- Joins the sliding carriage in a monitor's column to the tilt hinge in front. Datum: the tilt axis; seen from behind, x right, y up, z rearward, in mm.
- Carriage: flat at z = 36, with two M5 x 12 screws from behind at (0, ±18), 10 of each in this part.
- Column: front at z = 22, with a slot 22 wide, reaching 36 above and below the axis.
- Shaft: 8 round, along x, with an 8 square 2.5 long under a 12 head. The head bears at x = -21, a friction washer at x = 21, and 710 N pulls them together. It mustn't turn.
- Washers and tilt stops need a flat at z = 14, out to x = ±26.
- On the shaft: a spring 23.2 across and a sleeve 28 long. The spring's 3.2 leg points rearward at (-11.9, 10), ending at z = 19.5.
- Load at the carriage: 8 N m.
- 100,000 a year.

A slim neck, a broad flat and two cheeks meet here, which suits one die casting in aluminium A380.

The shaft's 710 N bends the cheeks toward each other. Each is 35 mm high and 6.25 mm thick at its root, 14 mm from the axis: 710 x 14 / (35 x 6.25² / 6) = 44 N/mm2, well within the alloy. They stand 29.5 mm apart at the root and open forward by 2 degrees a side, so the sleeve fits and the core draws.

The plate behind them is 53 mm wide, so washers and stops land on it, and 6 mm thick. A 3.3 mm hole holds the spring's leg.

The neck is a thin spine with cross ribs and two round bosses, tapped M5, 13 mm deep. It stays under 20 mm wide in the 22 mm slot.

The cheeks' outer faces stand square to the shaft, without draft, so a slide on each side forms them. The left one also forms an 8.4 mm square pocket, 3 mm deep, to key the shaft. The 8.3 mm shaft holes are drilled in line.

CAD program (CadQuery, mm):

```python
"""Yoke."""

from math import radians, tan
import cadquery as cq

CHANNEL_FRONT = 14
TILT = 10
AXIS_OUT = 22
YOKE_W, YOKE_H, YOKE_BASE_Z, YOKE_T, YOKE_SCREW_Y, NECK_W = 42, 50, 14, 6, 18, 20
BRACKET_T = 3
WASHER_T = 1
SHAFT_HOLE = 8.3
SHAFT_POCKET = (8.4, 3)
WIRE_D = 3.2
COIL_D = 20
COIL_TURNS = 7
COIL_PITCH = 3.4
EAR_X = YOKE_W / 2 + WASHER_T + BRACKET_T
SPRING_TURNS = COIL_TURNS - TILT / 360
LEG_X = SPRING_TURNS * COIL_PITCH / 2


def block(l, w, z0, z1, draft=0, r=0):
    """A block, l x w at z0, that narrows by its draft toward z1."""
    sections = []
    for z in (z0, z1):
        less = abs(z - z0) * tan(radians(draft))
        section = cq.Sketch().rect(l - 2 * less, w - 2 * less)
        if r:
            section = section.vertices().fillet(r - less).reset()
        sections.append(section.moved(cq.Location(cq.Vector(0, 0, z))))
    return cq.Workplane("XY").placeSketch(*sections).loft(ruled=True)


def post(d, z0, z1, draft=0.5):
    """A round post or core pin, d across at z0, that narrows by its draft toward z1."""
    end_r = d / 2 - abs(z1 - z0) * tan(radians(draft))
    return (
        cq.Workplane("XZ")
        .polyline([(0, z0), (d / 2, z0), (end_r, z1), (0, z1)])
        .close()
        .revolve(360, (0, 0, 0), (0, 1, 0))
    )


YOKE_SCREWS = [(0, s * YOKE_SCREW_Y) for s in (1, -1)]
NECK_END, YOKE_THREAD = AXIS_OUT + CHANNEL_FRONT, 13
LEG_HOLE = (-LEG_X, COIL_D / 2 - 0.05)


def shaft_pocket():
    side, depth = SHAFT_POCKET
    return cq.Workplane("XY", origin=(-YOKE_W / 2, 0, 0)).box(2 * depth, side, side)


def yoke_casting():
    back = YOKE_BASE_Z + YOKE_T
    nose = cq.Vector(11, 0, 0)
    nose_y, nose_z = nose.x * tan(radians(75)) / (1 + tan(radians(75)) ** 2) ** 0.5, -nose.x / (
        1 + tan(radians(75)) ** 2
    ) ** 0.5
    yoke = (
        cq.Workplane("YZ")  # cheeks
        .moveTo(-17.5, YOKE_BASE_Z)
        .lineTo(-nose_y, nose_z)
        .threePointArc((0, -11), (nose_y, nose_z))
        .lineTo(17.5, YOKE_BASE_Z)
        .close()
        .extrude(YOKE_W / 2, both=True)
        .cut(block(YOKE_W - 2 * YOKE_T - 0.5, 60, YOKE_BASE_Z, -12, -2))
        .cut(shaft_pocket())  # it keys the shaft
        .union(block(2 * EAR_X + 3, YOKE_H, YOKE_BASE_Z, back, 2, 5))
        .union(block(4, 2 * YOKE_SCREW_Y, NECK_END, back, -1.5))  # neck
    )
    for y in (-YOKE_SCREW_Y, 0):
        yoke = yoke.union(block(NECK_W - 1, 3.5, NECK_END, back, -1.5).translate((0, y, 0)))
    for x, y in YOKE_SCREWS:
        yoke = yoke.union(post(10.5, NECK_END, back, -1.5).translate((x, y, 0)))
    return yoke


result = (
    yoke_casting()
    .copyWorkplane(cq.Workplane("XY", origin=(0, 0, NECK_END)))
    .pushPoints(YOKE_SCREWS)
    .cboreHole(4.2, 5, YOKE_THREAD, NECK_END - YOKE_BASE_Z)
    .copyWorkplane(cq.Workplane("XY", origin=(0, 0, YOKE_BASE_Z + YOKE_T)))
    .pushPoints([LEG_HOLE])
    .hole(WIRE_D + 0.1, YOKE_T)
    .cut(cq.Workplane("YZ").circle(SHAFT_HOLE / 2).extrude(YOKE_W / 2, both=True))
)
```
